Design the fork of a robotic mower's front caster, which swivels freely in mud and wet grass and at worst carries the mower's whole weight, 77 N. From the lawn under the swivel axis, the lower bush's flange rests on it at a height of 85 mm; an upright steel stem of 7.75 mm, with a head of 11 × 2 mm at its foot, turns with it; and the wheel, 70 mm in diameter and 25.2 wide over its hub, runs on a 5.94 mm axle 13 mm behind the axis at a height of 35. A second caster swivels 99 mm away. Quantity: 60,000 a year.

The load sits 13 mm off the stem, so the joint between stem and fork takes 77 × 13 = 1,000 N mm. I mould the fork in glass-filled PA6, which is strong enough to hold a pressed-in stem without a metal insert.

The stem's hole is 7.69 mm, 0.06 tight, and grips over 8 mm behind its lead-in. The moment presses on it with up to 1,000 / (7.75 × 8² / 6) = 12 MPa, which the material carries. The boss round it is 14 mm across, and its top is the face that runs on the bush.

The legs stand about 26 mm apart at the axle, which leaves the hub 0.9 mm in all. They are some 3 mm thick there and grow thicker and wider toward the crown, where a side knock bends them most. The crown is 3 mm thick with its underside at 77.5 mm, so about 5 mm stay free between the stem's head and the tread for mud. Two pins in the mould form the axle's holes.

The part in build123d (millimetres):

```python
"""Caster fork."""

import math
from build123d import *

wall = 3
rib = 1.8
lean = math.tan(math.radians(1.5))
fine_lean = math.tan(math.radians(0.7))
press_fit = 0.06
trail = 13
caster_r = 35
stem_d, tower_z, bush_size = 8, (86, 119), (10, 8, 15, 1)  # the bushes stand far enough apart for the trail to swing the fork round dry
stem_play = 0.25  # the bushes close as they are pressed in, and the caster must still drop by its own weight
fork_gap, fork_leg, fork_crown, fork_boss_z, axle_d = 26, 3.5, 77.5, 76.5, 6  # crown and stem stand 4.5 and more off the tread, for mud


def flat(points, plane=Plane.XY, radii=None):
    """A polygon on a plane; its corners are rounded by the radii, or by a point's third number."""
    face = Face(Wire.make_polygon([point[:2] for point in points]))
    if face.normal_at().Z < 0:
        face = -face
    for point, r in zip(points, radii or [sum(point[2:]) for point in points]):
        if r:
            face = face.fillet_2d(r, [min(face.vertices(), key=lambda v: (Vector(v) - Vector(*point[:2])).length)])
    return plane * face


def profile(points, angle=0):
    """Half a section through the z axis: radius, height."""
    return Rot(Z=angle) * flat(points, Plane.XZ)


def shrunk(points, inset):
    """The corners of a polygon whose sides are all moved in by inset."""
    corners, moved = [Vector(*p) for p in points], []
    way = math.copysign(1, sum(a.cross(b).Z for a, b in zip(corners, corners[1:] + corners)))
    for before, here, after in zip(corners[-1:] + corners, corners, corners[1:] + corners):
        a, b = (Vector(-d.Y, d.X).normalized() for d in (here - before, after - here))
        moved.append(tuple(here + (a + b) * (way * inset / (1 + a.dot(b))))[:2])
    return moved


def plan(half, z, inset=0.0, r=0):
    """The outline through the left half's corners and their mirror images, moved in by inset."""
    left = list(zip(half, r if isinstance(r, tuple) else [r] * len(half)))
    corners, radii = map(list, zip(*left, *(((-x, y), k) for (x, y), k in left[::-1] if x)))
    return flat(shrunk(corners, inset), z if isinstance(z, Plane) else Plane.XY.offset(z), [max(k - inset, 0.8) if k else 0 for k in radii])


def oblong(size, y=0):
    return [(size[0] / 2, y - size[1] / 2), (size[0] / 2, y + size[1] / 2)]


def ruled(sections):
    """A solid ruled through the sections, its flat sides true planes."""
    def straight(face):
        return all(edge.length - (edge @ 0 - edge @ 1).length < 1e-6 for edge in face.edges())

    faces = Solid.make_loft([section.outer_wire() for section in sections], ruled=True).faces()
    return Solid(Shell([Face(Wire.make_polygon([edge @ 0 for edge in face.outer_wire().order_edges()])) if face.is_planar and straight(face) else face
                        for face in faces]))


def tapered(half, root, tip, inset=0.0, r=0, slope=lean):
    """A plan carried from its root to its tip, narrowing by the slope."""
    return ruled([plan(half, z, inset + slope * abs(z - root), r) for z in (root, tip)])


def post(x, y, d, root, tip, slope=fine_lean):
    """An upright round from root to tip; d is its size at the tip."""
    plane, height = Plane((x, y, root), z_dir=(0, 0, tip - root)), abs(tip - root)
    return Solid.make_cone(d / 2 + slope * height, d / 2, height, plane) if slope else Solid.make_cylinder(d / 2, height, plane)


def bore(x, y, d, start, end):
    return post(x, y, d, start, end, 0)


def seat(x, y, d, mouth, floor, slope=0.0):
    """A bore for something that is pushed in, with a lead-in at its mouth."""
    way, r, wide = math.copysign(1, floor - mouth), d / 2, d / 2 + slope * abs(floor - mouth)
    return Pos(x, y) * Solid.revolve(profile([(0, mouth - way), (wide + 1.5, mouth - way), (wide, mouth + way / 2), (r, floor), (0, floor)]), 360, Axis.Z)


def web(a, b, root, tip, t=rib, slope=fine_lean):
    """A drafted rib between two places."""
    along = Vector(*b) - Vector(*a)
    place = Pos(*(Vector(*a) + along / 2)) * Rot(Z=math.degrees(math.atan2(along.Y, along.X)))
    return place * tapered(oblong((along.length, t)), root, tip, slope=slope)


def across(points, x0=-240, x1=240, radii=None):
    """A side view (y, z) carried across the mower."""
    return Solid.extrude(flat(points, Plane.YZ.offset(x0), radii), (x1 - x0, 0, 0))


top, bush_z, outer = fork_crown + wall, tower_z[0] - bush_size[3], fork_gap / 2 + fork_leg
side = [(-9, top), (trail + 8.5, top), (trail + 7.5, caster_r - 7.5), (trail - 7, caster_r - 7.5), (-8.5, fork_crown - 7)]
with BuildPart() as fork:
    add(across(side, -outer, outer, [0, 0, 7, 7, 6]))
    add(Solid.extrude(flat([(-outer, top), (outer, top), (outer - 0.6, 20), (-outer + 0.6, 20)], Plane.XZ.offset(-40)), (0, -60, 0)), mode=Mode.INTERSECT)
    gap = flat([(-fork_gap / 2 + 0.4, fork_crown), (fork_gap / 2 - 0.4, fork_crown), (fork_gap / 2 + 0.2, 20), (-fork_gap / 2 - 0.2, 20)],
               Plane.XZ.offset(-40), [2, 2])
    add(Solid.extrude(gap, (0, -60, 0)), mode=Mode.SUBTRACT)
    add([post(0, 0, 14, top, bush_z), post(0, 0, 14, top, fork_boss_z)])
    add([web((0, 5), (0, trail + 6), top, top + 3, 2.2)])
    add([seat(0, 0, stem_d - stem_play - press_fit, fork_boss_z, bush_z),
         Pos(0, trail, caster_r) * Rot(Y=90) * bore(0, 0, axle_d, -30, 30)], mode=Mode.SUBTRACT)

result = fork.part
```
